Infrared sensors look out through the side of a small robot, and each needs a neat frame that holds its two barrels in line.

Measure from the plane on which the sensor's holder seats, outward, and from the middle of the housing's opening (mm):
- Opening: a vertical oval with round ends, 5.1 × 10.3, split across by the seam between upper and lower housing.
- Housing wall: inner face no nearer than 0.95, outer face at about 2.7.
- Sensor: two barrels, 3.1 diameter and 2.3 long, at 2.5 below and 1.1 above the middle.
- The frame must not fall out or be pulled out, and goes in before the housing is closed.
- It should stand out against a clear housing.
- Load: fingers only. Indoor use.
- Quantity: 120,000 a year.

With 120,000 a year and hardly any load, this is a small ABS moulding, white so that it shows up in the clear housing.

The body is an oval of 4.9 × 10.1 mm, which leaves 0.1 mm all round in the opening. It is 2.8 mm deep, so its face comes about level with the housing's skin, and its front edge is rounded by 0.3 mm.

A flange at the back stands out 0.6 mm all round. It is 0.9 mm thick, just inside the 0.95 mm that the wall leaves at its nearest. Once the housing closes, the flange cannot pass the opening, so no clip or glue is needed.

Two 3.2 mm holes take the barrels with 0.1 mm of clearance. At 3.6 mm between centres they leave a wall of only 0.4 mm between them, the thinnest place in the part. It is short and carries nothing. Everything draws in one direction, with the parting on the flange.

CAD program (CadQuery, mm):

```python
"""Bezel. Its z = 0 is the back of the flange."""

import cadquery as cq

GAP = 0.1  # the holes' clearance on the barrels' diameter
EYE_Z, EYE_PITCH, LENS_D = -3.5, 3.6, 3.1
BEZEL_Z, BEZEL_W, BEZEL_H, BEZEL_R = -2.8, 4.9, 10.1, 16.8
BEZEL_FLANGE = 0.6
BEZEL_FLANGE_T = 0.9
DECK_R = 14


def eye_outline(more):
    return cq.Workplane("XY").slot2D(BEZEL_H + 2 * more, BEZEL_W + 2 * more, 90)


def lens_spots():
    return [(0, EYE_Z - BEZEL_Z + way * EYE_PITCH / 2) for way in (-1, 1)]


bezel = (
    eye_outline(0)
    .extrude(BEZEL_R - DECK_R)
    .faces(">Z")
    .edges()
    .fillet(0.3)
    .union(eye_outline(BEZEL_FLANGE).extrude(BEZEL_FLANGE_T))
)
lens_holes = (
    cq.Workplane("XY")
    .pushPoints(lens_spots())
    .circle((LENS_D + GAP) / 2)
    .extrude(BEZEL_R - DECK_R)
)

result = bezel.cut(lens_holes)
```
